The valve chamber of a pool cleaner is open on one side and needs a flank to close it. With x forward from the axis of the ring under the body, y across from the middle and z up from the pool floor, the body's joint face is at y 21. A rebate 1.3 mm wide and 2.6 mm deep runs round the chamber there, above z 26.4. Inside, a loose wedge 35 mm wide, centred on y 0, rocks several times a second and must be kept from wandering sideways. A frame pushed in from below holds the wedge; it needs a stop above it, and a sill at z 27, from x -14 to 10, for a catch that a finger can reach from outside. A ring with a 106 mm neck is cemented under both body parts at z 21. Suction inside reaches 12 kPa at most, in chlorinated water and sun. We need 30,000 a year.

Suction pulls this piece onto its joint, so a cemented lap is enough. ASA takes the solvent cement and the sun, and injection moulding gives lip, ribs and window in one shot.

The lip is 1.2 mm thick and 2.4 mm deep, which leaves 0.1 mm for cement beside it in the rebate and 0.2 mm at its end. It stops above the foot, and so locates the flank lengthwise and in height.

Ribs reach in to y 18, 0.5 mm from the wedge. Their lower ends stop the frame. The rearmost rib stands back another 1.5 mm, because it only has to stop the frame, and the wedge's corner could catch on it. The window runs from x -24 to 13 and z 27 to 45; its lower edge is the sill, and the opening lets a finger press the catch in. The piece carries its own segment of the 120 mm flange, with the recess for the ring's neck.

The part in CadQuery (millimetres):

```python
"""Far body shell. The far flank; the suction draws it onto its cemented lap, and the hammer strikes none of it."""

from math import atan2, cos, degrees, hypot, radians, sin, tan
import cadquery as cq

LEAN = 45
AXIS_Z = 41
DRAFT = 1
FINE_DRAFT = 0.6
PLAY = 0.25
JOINT_GAP = 0.1  # for the solvent cement in a lap or round a peg
WALL = 2.5
PIVOT = 99
HAMMER_LENGTH = 90
HAMMER_WIDTH = 35
APEX_R = 5.5
HAMMER_R = HAMMER_LENGTH - APEX_R
SEAT_ANGLE, NOTCH_R = 22, APEX_R + PLAY
HAMMER_PLAY, HAMMER_END_PLAY = 0.5, 1  # a side, and to the baffle: the polyurethane swells in water
GUIDE_FIRST, GUIDE_PITCH, GUIDES, GUIDE_T, GUIDE_GAP = -28, 18, 4, 1.6, HAMMER_WIDTH + 2 * HAMMER_PLAY
GUIDE_RELIEF = 1.5
FLANGE_D, FLANGE_Z, FLANGE_TOP = 120, 21, 24.5
SEAT_WALL, BODY_HALF, BODY_TAPER = 3.3, 30, 7
REAR_X, REAR_SLOPE, REAR_CROWN, REAR_CORNER, BODY_EDGE = -44, 66, 220, 7, 3
CORE_SLOPE = REAR_SLOPE + 0.5  # the way in for hammer and baffle
SEAM_Y, SEAM_LIP_T, SEAM_LIP_H = 21, 1.2, 2.4  # the far flank's joint, clear of the hammer
WINDOW_X, WINDOW_Z, WINDOW_CORNERS = (-24, 13), (27, 45), (3, 8)
FIN_T, FIN_SLOPE, FIN_HALF = 3, 6, (46, 38)
SIDE_FINS = ((-40, 52, 92), (-28, 84, 95))  # x and z of the rear tip, length
VENT_AT, VENT_D = (-12.5, 61.5), 3
STEP_LINE, STEP_LINE_W, STEP_LINE_H = ((20, 44), (35.5, 26.5)), 1.6, 0.5
BAFFLE_TOP = PIVOT - HAMMER_R - HAMMER_END_PLAY
NECK_D = 106
NECK_SEAT = 0.8
SEAT_SLOPE = 35


def sind(a):
    return sin(radians(a))


def cosd(a):
    return cos(radians(a))


def tand(a):
    return tan(radians(a))


SIDE = cq.Plane((0, 0, AXIS_Z), (cosd(LEAN), 0, sind(LEAN)), (0, -1, 0))
CORE = cq.Plane((0, 0, FLANGE_Z), (sind(CORE_SLOPE), 0, -cosd(CORE_SLOPE)), (cosd(CORE_SLOPE), 0, sind(CORE_SLOPE)))
SEAM = cq.Plane((0, SEAM_Y, 0), (1, 0, 0), (0, -1, 0))


def spot(station, rise=0):
    """The point at a station, so far above the centre line of the tubes that the water leaves by; a station is measured up that line from x 0, z 41."""
    return SIDE.toWorldCoords((station, rise, 0))


def xz(point):
    return point.x, point.z


def tilted(point, angle, dx=0, dy=0):
    """A place in a sketch, shifted along axes that are turned about a point."""
    return cq.Location((*point, 0), (0, 0, 1), angle) * cq.Location((dx, dy, 0))


def beyond(plane):
    """All that lies on the side that a plane's normal points to."""
    return cq.Workplane(plane).box(8 * PIVOT, 8 * PIVOT, 8 * PIVOT, centered=(True, True, False))


def drafted(outline, plane, depth, draft):
    """A sketch extruded from a plane with sharp corners; it narrows by the draft, or widens if that is negative."""
    solids = []
    for face in outline.reset().faces().vals():
        start = face.outerWire()
        end = start.offset2D(-abs(depth) * tand(draft), "intersection")[0].moved(cq.Location((0, 0, depth)))
        solids.append(cq.Solid.makeLoft([start, end]).moved(cq.Location(plane)))
    return cq.Workplane(obj=cq.Compound.makeCompound(solids))


def wedge_corner(offset, station, side):
    """Where a face of the valve's wedge, so far from the pivot, passes a station."""
    return station, side * (offset + (PIVOT - station) * sind(SEAT_ANGLE)) / cosd(SEAT_ANGLE)


def flank(inset):
    """The body's side: it narrows toward the tubes."""
    normal = CORE.yDir + CORE.xDir * tand(BODY_TAPER) + CORE.zDir * tand(DRAFT)
    return cq.Plane(CORE.origin + CORE.yDir * (BODY_HALF - inset), normal=normal)


def rear_plane(inset):
    """At the foot of the body's rear, with z up its slope."""
    return cq.Plane((REAR_X + inset, 0, FLANGE_Z), (sind(REAR_SLOPE), 0, -cosd(REAR_SLOPE)), (cosd(REAR_SLOPE), 0, sind(REAR_SLOPE)))


def trim_flank_and_rear(blank, inset):
    """The half of a wedge on +y, cut to the side, crowned at the rear and rounded between the two."""
    crown = (
        cq.Workplane(rear_plane(inset))
        .workplane(offset=-2 * REAR_CROWN)
        .moveTo(REAR_CROWN, 0)
        .circle(REAR_CROWN)
        .extrude(4 * REAR_CROWN)
    )
    return (
        blank.cut(beyond(flank(inset)))
        .intersect(crown)
        .faces(">Y")
        .edges("<X")
        .fillet(REAR_CORNER - inset)
    )


def housing():
    """The outside of the hammer's chamber, its half on +y."""
    offset, far = NOTCH_R + SEAT_WALL, -2 * PIVOT
    nose = PIVOT + offset
    corners = [wedge_corner(offset, s, side) for s, side in ((nose, -1), (nose, 1), (far, 1), (far, -1))]
    profile = cq.Sketch().polygon(corners + corners[:1]).vertices(">X").fillet(BODY_EDGE + 1.5)
    blank = drafted(profile, SIDE, -2 * BODY_HALF, FINE_DRAFT).intersect(beyond(cq.Plane((0, 0, FLANGE_Z + 1.5))))
    return (
        trim_flank_and_rear(blank, 0)
        .faces()
        .filter(lambda f: f.normalAt().y > 0.9)
        .edges(">Z")
        .fillet(BODY_EDGE)
    )


def chamber_outline(inset=0.0):
    """The hammer's room on the seam, where it is widest: two seats, the notch between them, the rear wall and the way out through the foot."""
    r = NOTCH_R - inset + (SEAM_Y + HAMMER_WIDTH / 2) * tand(FINE_DRAFT)
    x, y = PIVOT + r * sind(SEAT_ANGLE), r * cosd(SEAT_ANGLE)
    crown = SEAM_Y**2 / (2 * REAR_CROWN) + 0.1
    rear = rear_plane(WALL + crown + inset)
    return (
        cq.Sketch()
        .arc(xz(spot(x, -y)), xz(spot(PIVOT + r)), xz(spot(x, y)))
        .segment(xz(spot(*wedge_corner(r, -2 * PIVOT, 1))))
        .segment(xz(spot(*wedge_corner(r, -2 * PIVOT, -1))))
        .close()
        .assemble()
        .push([tilted(xz(rear.origin), REAR_SLOPE, dy=-PIVOT)])
        .rect(4 * PIVOT, 2 * PIVOT, mode="i")
        .reset()
        .push([(0, PIVOT)])
        .rect(4 * PIVOT, 2 * PIVOT, mode="i")
        .reset()
    )


def from_seam(inset, depth, draft):
    """The chamber's outline, drawn from the seam toward the near flank; a negative depth goes toward the far one."""
    return drafted(chamber_outline(inset), SEAM, depth, draft)


def chamber():
    """The hammer's room beyond the seam; the loose hammer rolls by the seats' draft and lies flat on them."""
    block = (
        cq.Workplane(origin=(0, 0, FLANGE_Z / 2))
        .box(2 * PIVOT, 2 * BODY_HALF, 1.5 * PIVOT, centered=(True, False, False))
    )
    return trim_flank_and_rear(block, WALL).intersect(from_seam(0, -BODY_HALF, FINE_DRAFT))


def guides():
    """The ribs on the far flank that guide the hammer's cheeks and stop the baffle."""
    feet = [CORE.origin + CORE.xDir * (GUIDE_FIRST + k * GUIDE_PITCH) for k in range(GUIDES)]
    ribs = (
        cq.Sketch()
        .push([tilted(xz(foot), CORE_SLOPE) for foot in feet])
        .rect(4 * PIVOT, GUIDE_T)
        .reset()
        .face(chamber_outline(WALL), mode="i")
        .push([tilted(xz(spot(BAFFLE_TOP + 0.1)), LEAN, dx=PIVOT)])
        .rect(2 * PIVOT, 2 * PIVOT, mode="i")
        .reset()
    )
    cheek = cq.Plane((0, GUIDE_GAP / 2, 0), (1, 0, 0), (0, -1, 0))
    # The first rib only stops the baffle; it stands back, so that the hammer's corner can't catch on it
    relief = (
        cq.Workplane(CORE)
        .pushPoints([(GUIDE_FIRST, GUIDE_GAP / 2)])
        .box(GUIDE_PITCH, 2 * GUIDE_RELIEF, 4 * PIVOT)
    )
    return drafted(ribs, cheek, -BODY_HALF, -FINE_DRAFT).cut(beyond(flank(WALL / 2))).cut(relief)


def seam_lip():
    """The lip round the far shell's chamber; it stops short of the foot and so locates the shell both ways."""
    return (
        from_seam(-SEAM_LIP_T, SEAM_LIP_H, DRAFT)
        .cut(from_seam(0, SEAM_LIP_H, -DRAFT))
        .intersect(beyond(cq.Plane((0, 0, FLANGE_TOP + 2))))
    )


def side_fin(length, edge=0.8):
    """A plate about z = 0 with a rounded edge, which thins toward the side for the mould half."""
    rear, front = FIN_HALF
    outline = (
        cq.Sketch()
        .polygon([(-2, 0), (1, rear + 2), (length + 2, front), (length + 2, front / 4), (length / 2, 0), (-2, 0)])
        .vertices(">Y")
        .fillet(30)
        .reset()
        .vertices(">(10,1,0)")
        .fillet(14)
        .reset()
    )
    reach = rear + 3
    tip = FIN_T / 2 - reach * tand(FINE_DRAFT)
    plate = cq.Workplane(origin=(0, 0, -FIN_T)).placeSketch(outline).extrude(2 * FIN_T)
    return (
        cq.Workplane("YZ", origin=(-3, 0, 0))
        .polyline([(0, -FIN_T / 2), (reach, -tip), (reach, tip), (0, FIN_T / 2)])
        .close()
        .extrude(length + 6)
        .intersect(plate)
        .faces()
        .filter(lambda f: abs(f.normalAt().z) > 0.9)
        .edges()
        .filter(lambda e: e.Center().y > 0.01)
        .fillet(edge)
    )


def neck_seat(r):
    """Corners of the shallow cone that centres the bottom cover's neck, of radius r, under the flange."""
    return [(r, FLANGE_Z), (r - NECK_SEAT / tand(SEAT_SLOPE), FLANGE_Z + NECK_SEAT)]


def under_flange():
    """The recess in the flange that the neck is cemented into."""
    return (
        cq.Workplane("XZ")
        .polyline([(0, FLANGE_Z), *neck_seat(NECK_D / 2 + JOINT_GAP), (0, FLANGE_Z + NECK_SEAT)])
        .close()
        .revolve()
    )


def valve_chest():
    """The flange and the finned outside of the hammer's chamber, on +y."""
    below_seat = (
        cq.Workplane(SIDE)
        .polyline([*(wedge_corner(NOTCH_R + 1, s, -1) for s in (0, PIVOT)), (PIVOT, -PIVOT), (0, -PIVOT)])
        .close()
        .extrude(FLANGE_D, both=True)
    )
    # A raised line runs down the flank beside the window
    (x0, z0), (x1, z1) = STEP_LINE
    line = (
        cq.Workplane("XZ", origin=((x0 + x1) / 2, 0, (z0 + z1) / 2))
        .slot2D(hypot(x1 - x0, z1 - z0) + STEP_LINE_W, STEP_LINE_W, degrees(atan2(z1 - z0, x1 - x0)))
        .extrude(-2 * BODY_HALF)
        .cut(beyond(flank(-STEP_LINE_H)))
    )
    disc = cq.Workplane().circle(FLANGE_D / 2 - 0.01).extrude(FLANGE_TOP + 0.3).edges(">Z").fillet(2)
    edge = FLANGE_TOP - FLANGE_D / 2 * tand(FINE_DRAFT)
    body = (
        cq.Workplane("YZ")
        .polyline([(0, FLANGE_Z), (FLANGE_D / 2, FLANGE_Z), (FLANGE_D / 2, edge), (0, FLANGE_TOP)])
        .close()
        .extrude(FLANGE_D, both=True)
        .intersect(disc)
        .cut(under_flange())
        .union(housing())
    )
    for x, z, length in SIDE_FINS:
        fin = side_fin(length).rotate((0, 0, 0), (0, 1, 0), -FIN_SLOPE).translate((x, 0, z))
        body = body.union(fin.cut(below_seat))
    # Side window, and the vent that lets the air out from under the baffle
    window = (
        cq.Sketch()
        .push([(sum(WINDOW_X) / 2, sum(WINDOW_Z) / 2)])
        .rect(WINDOW_X[1] - WINDOW_X[0], WINDOW_Z[1] - WINDOW_Z[0])
        .reset()
        .vertices("not >(1,1,0)")
        .fillet(WINDOW_CORNERS[0])
        .reset()
        .vertices(">(1,1,0)")
        .fillet(WINDOW_CORNERS[1])
        .reset()
    )
    vent = cq.Workplane("XZ").moveTo(*VENT_AT).circle(VENT_D / 2).extrude(-FIN_HALF[0])
    return (
        body.union(line)
        .cut(drafted(window, cq.Plane.named("XZ"), -FIN_HALF[0], -FINE_DRAFT))
        .cut(vent)
    )


def far_shell_skin():
    return valve_chest().cut(beyond(SEAM))


result = far_shell_skin().cut(chamber()).union(seam_lip()).union(guides())
```
